A telemetry radio has to ride at the nose of a drone, just ahead of its equipment tray.

The radio is a plain box, 32 mm wide, 14 mm thick and 120 mm long, and weighs 45 g. It stands nearly upright, with its broad side to the front, its top leaning 16° to the right as seen from the front. Its leads leave at the top. Datum: the tray's front edge, at its underside. The radio's middle is 11 mm ahead of that and 11 mm up. The tray is 1.5 mm thick, with two 3.4 mm holes 46 mm apart and 7 mm behind the edge, centred on the radio's middle.

It will be bonded in, and should slide in from above. Vibration may reach 10 g. Leave most of the case open to the air. 60 a year.

The 16° lean makes this awkward to machine and easy to print, so it is one piece of PA12.

A short sleeve grips the radio just below its middle. It is 26 mm long, against the radio's 120 mm, so most of the case stays open. The pocket is 32.6 × 14.6 mm, which leaves 0.3 mm a side for the bond, and the walls are 2.2 mm. Both ends are open, so the radio goes in from above. Printed PA12 strays by about 0.3 mm, so with only 0.1 mm a side a pocket could come out 0.1 mm too small for the radio. With 0.3 mm a side, the tightest pocket still has 0.3 mm of play in all, and the loosest 0.9 mm. The glue is a thick epoxy, which fills that.

A flat tab, 4 mm thick and 56 mm wide, grows from the back of the sleeve and lies against the tray's underside, with two 3.4 mm holes. The tab is level while the sleeve leans, so the tray needs no angled seat. The sleeve's back wall stays 1.5 mm ahead of the tray's edge.

Shaking gives 0.045 × 98 = 4.4 N, which is slight for these sections.

The part in build123d (millimetres):

```python
"""Radio holder. Hangs under the tray's nose, and grips the radio just below its middle. About the radio's middle."""

from build123d import *

TRAY_Z = 425
TRAY_FRONT = -165
M3_CLEAR = 3.4
GLUE = 0.6  # play in all round the radio: printed PA12 strays by about 0.3
RADIO, RADIO_AT, RADIO_LEAN, RADIO_SCREWS = (32, 14, 120), (16, -176, 436), 16, (-150, 46)
CUT = Mode.SUBTRACT
BASE = (Align.CENTER, Align.CENTER, Align.MIN)
Z = Vector(0, 0, 1)
SIDES = (1, -1)


def block(xs, ys, zs, mode=Mode.ADD):
    with Locations((sum(xs) / 2, sum(ys) / 2, sum(zs) / 2)):
        Box(*(abs(b - a) for a, b in (xs, ys, zs)), mode=mode)


def holes(d, points, z=0, depth=200, way=Z):
    with Locations(*[Plane((x, y, z), z_dir=way) for x, y in points]):
        Cylinder(d / 2, depth, align=BASE, mode=CUT)


RADIO_HOLES = [(RADIO_AT[0] + s * RADIO_SCREWS[1] / 2, TRAY_FRONT + 7) for s in SIDES]

top = TRAY_Z - RADIO_AT[2]
with BuildPart() as holder:
    with Locations(Rot(0, RADIO_LEAN, 0) * Pos(0, 0, -18)):
        Box(RADIO[0] + 5, RADIO[1] + 5, 26)
    block((-RADIO_SCREWS[1] / 2 - 5, RADIO_SCREWS[1] / 2 + 5), (RADIO[1] / 2 + 1, TRAY_FRONT + 13 - RADIO_AT[1]), (top - 4, top))
    with Locations(Rot(0, RADIO_LEAN, 0)):
        Box(RADIO[0] + GLUE, RADIO[1] + GLUE, RADIO[2], mode=CUT)
    holes(M3_CLEAR, [(x - RADIO_AT[0], y - RADIO_AT[1]) for x, y in RADIO_HOLES], top - 4)

result = holder.part
```
